A wheel turns under a fixed housing, and the space between them is under suction. Design the seal that keeps outside air from getting in.

From the wheel's axis, with z measured from the glass: the housing has a ring groove between radius 37.2 and 40.8, open downward, from z 16 to its floor at z 18. The wheel's top is flat at z 14.2, out to radius 43.5. Suction inside is 2,800 Pa and the outside is at room pressure. The wheel turns both ways at up to 76 rpm, driven by a small motor with hardly any torque to spare, so drag must stay very low. Dust and damp come from outside; grease is allowed. The seal is fitted by hand, without glue. 100,000 a year.

Drag is the hard limit, so I don't press a solid ring on the wheel. A thin lip touches it, and the pressure difference does the sealing.

The lip is 0.6 mm thick and slopes down and outward at 30°. Outside air lies on its back and pushes it onto the wheel, so it seals harder as suction rises and rests lightly otherwise. Drawn free, its edge reaches z 13.6; the wheel bends it up by 0.6 mm, which takes up wobble and moulding tolerance. The edge runs near radius 41, well inside the flat.

The edge gets a film of PAO grease when the wheel is fitted; silicone grease would swell it. Suction presses the edge down with about 1.3 N and the bend with 0.4 N. At radius 41 mm those 1.7 N drag 0.02 N m greased (friction 0.3), but 0.07 N m dry (friction 1), so it must not run dry.

The body fills the 2 mm deep groove and is 0.2 mm oversize on each side, so it holds by its own squeeze. Chamfers of 0.7 mm lead it in. Silicone is soft enough for both jobs and is pressed in a shut mould, parted at the lip's back so that no flash lies on the sealing edge.

The part in CadQuery (millimetres):

```python
"""Wheel seal. Silicone, 50 Shore A, squeezed into its groove; the lip points outward, so the outside air presses it on the wheel."""

import math
import cadquery as cq

WALL = 2
CLOSE_R = WALL / 8


def slope(angle):
    return math.tan(math.radians(angle))


def polar(r, angle):
    return r * math.cos(math.radians(angle)), r * math.sin(math.radians(angle))


BASE_Z = 18
GROOVE_R, GROOVE_H, WHEEL_GAP = (37.2, 40.8), 2, 3.8  # the wheel seal's groove under the housing, and the room over the wheel
SEAL_SQUEEZE, SEAL_LEAD_IN = 0.2, 0.7  # on each side of the wheel seal's body
SEAL_LIP_T, SEAL_LIP_ANGLE, SEAL_LIP_PRESS = 0.6, 30, 0.6  # the lip is drawn free, and the wheel bends it up by the press
WHEEL_Z = BASE_Z - WHEEL_GAP


def seal_lip_outline():
    """The seal's free lip as (r, z): the root of its face, its sealing edge, and the tip and root of its back."""
    root_r, root_z, edge_z = GROOVE_R[0] - SEAL_SQUEEZE, BASE_Z - GROOVE_H, WHEEL_Z - SEAL_LIP_PRESS
    edge_r = root_r + (root_z - edge_z) / slope(SEAL_LIP_ANGLE)
    out, up = polar(SEAL_LIP_T, 90 - SEAL_LIP_ANGLE)
    return [(root_r, root_z), (edge_r, edge_z), (edge_r + out, edge_z + up), (root_r + out + up / slope(SEAL_LIP_ANGLE), root_z)]


root, edge, tip, back = seal_lip_outline()
outer = GROOVE_R[1] + SEAL_SQUEEZE
seal = (
    cq.Workplane("XZ")
    .polyline([
        root, edge, tip, back, (outer, root[1]),
        (outer, BASE_Z - SEAL_LEAD_IN), (outer - SEAL_LEAD_IN, BASE_Z),
        (root[0] + SEAL_LEAD_IN, BASE_Z), (root[0], BASE_Z - SEAL_LEAD_IN),
    ])
    .close()
    .revolve(360, (0, 0), (0, 1))
    .edges("%CIRCLE")
    .filter(lambda e: abs(e.radius() - back[0]) < 0.01)
    .fillet(CLOSE_R)
)

result = seal
```
